White covers on a ceiling robot get a coloured panel on the front, to the right of each arm, in the product's orange.

Offsets are from the arm's middle plane, heights from the shoulder axis.
- The panel lies on the cover's front, a hollow face of 1,030 mm radius about an upright axis in the arm's middle plane.
- The face's edges are rounded by 6 mm. Before rounding, it starts at offset 44, beside the arm's slot. It ends at offset 276 at height 228, at 463 between heights 139 and 28, and at 402 at height −92.
- The panel must lie on the face without pulling away from it.
- No load but its own weight and wiping.
- Edges must not catch a cloth, except the one at the slot, which isn't wiped.
- Indoors, 0 to 45 °C.
- 360 a year.

ABS sheet, 3 mm thick and coloured through, needs no paint and shows no white when scratched. At 360 a year, routing the outline avoids a mould. A laser would melt the edge, and ABS gives off hydrogen cyanide when it burns.

The sheet could be sprung into the hollow by hand: the strain is only 1.5 / 1,030 = 0.15 %. But it would spring back just as easily and pull on its bond for years. So it is bent hot to the 1,030 mm radius and lies there at rest.

The outline runs from offset 45 to 394 and from height −28 to 171, which keeps it inside the face's top, bottom and outer edges. At the slot it runs on over the cover's rounded edge. Its outer corners are rounded with radii of 80, 45 and 77 mm, from the bottom up. The front edge is routed to a 2 mm radius all round, except along the slot, where it stays square.

The part in FreeCAD (millimetres):

```python
"""Right panel."""

import math

import FreeCAD as App
import Part
from FreeCAD import Vector

COVER_TOP = 228
FRONT_R, FRONT_HOLLOW = 381, 1030  # the front at the slot, and its hollow
PANEL_T, PANEL_EDGE = 3, 2
PANEL_TOP, PANEL_LOW = 171, -28
PANEL_ROOT, PANEL_KNEE, PANEL_TIP, PANEL_NOSE_H = 45, 257, 394, 81
PANEL_CHIN_R, PANEL_NOSE_R, PANEL_KNEE_R = 80, 45, 77


def rounded_outline(corners):
    """The edges of an outline through (y, z, radius) corners."""
    points = [Vector(0, y, z) for y, z, radius in corners]
    edges = []
    last = points[-1]
    for i, (y, z, radius) in enumerate(corners):
        corner = points[i]
        before = (points[i - 1] - corner).normalize()
        after = (points[(i + 1) % len(points)] - corner).normalize()
        half = before.getAngle(after) / 2
        reach = radius / math.tan(half)
        start, end = corner + before * reach, corner + after * reach
        edges.append(Part.LineSegment(last, start).toShape())
        if radius:
            middle = corner + (before + after).normalize() * (radius / math.sin(half) - radius)
            edges.append(Part.Arc(start, middle, end).toShape())
        last = end
    return edges


PANEL_CORNERS = [(PANEL_ROOT, PANEL_LOW, 0), (PANEL_TIP, PANEL_LOW, PANEL_CHIN_R), (PANEL_TIP, PANEL_NOSE_H, PANEL_NOSE_R),
                 (PANEL_KNEE, PANEL_TOP, PANEL_KNEE_R), (PANEL_ROOT, PANEL_TOP, 0)]


def panel_section(x):
    """The outline on the hollow front, cast from the axis of the hollow onto the plane at x."""
    distance = FRONT_R + FRONT_HOLLOW - x
    edges = []
    for edge in rounded_outline(PANEL_CORNERS):
        points = [Vector(x, distance * p.y / math.sqrt(FRONT_HOLLOW**2 - p.y**2), p.z)
                  for p in edge.discretize(41)]
        first, last = points[0], points[-1]
        if abs(first.y - last.y) < 1e-6 or abs(first.z - last.z) < 1e-6:
            edges.append(Part.LineSegment(first, last).toShape())
        else:
            curve = Part.BSplineCurve()
            # equal parameters keep the walls square to the hollow front
            curve.interpolate(Points=points, Parameters=[float(i) for i in range(len(points))])
            edges.append(curve.toShape())
    return Part.Wire(edges)


def panel_rim(plate):
    """The edges of the face that shows, but for the one at the slot."""
    front = [f for f in plate.Faces if isinstance(f.Surface, Part.Cylinder)
             and abs(f.Surface.Radius - (FRONT_HOLLOW - PANEL_T)) < 1e-3][0]
    return sorted(front.Edges, key=lambda e: e.CenterOfMass.y)[1:]


def panel_plate():
    """A raised plate, bent to the hollow front of the cover."""
    base = Vector(FRONT_R + FRONT_HOLLOW, 0, -1.5 * COVER_TOP)
    ring = Part.makeCylinder(FRONT_HOLLOW, 3 * COVER_TOP, base).cut(
        Part.makeCylinder(FRONT_HOLLOW - PANEL_T, 3 * COVER_TOP, base))
    blank = Part.makeLoft([panel_section(FRONT_R - 5), panel_section(FRONT_R + 90)], True, True)
    return blank.common(ring).Solids[0]


panel = panel_plate()
panel = panel.makeFillet(PANEL_EDGE, panel_rim(panel))

result = panel
Part.show(result)
```
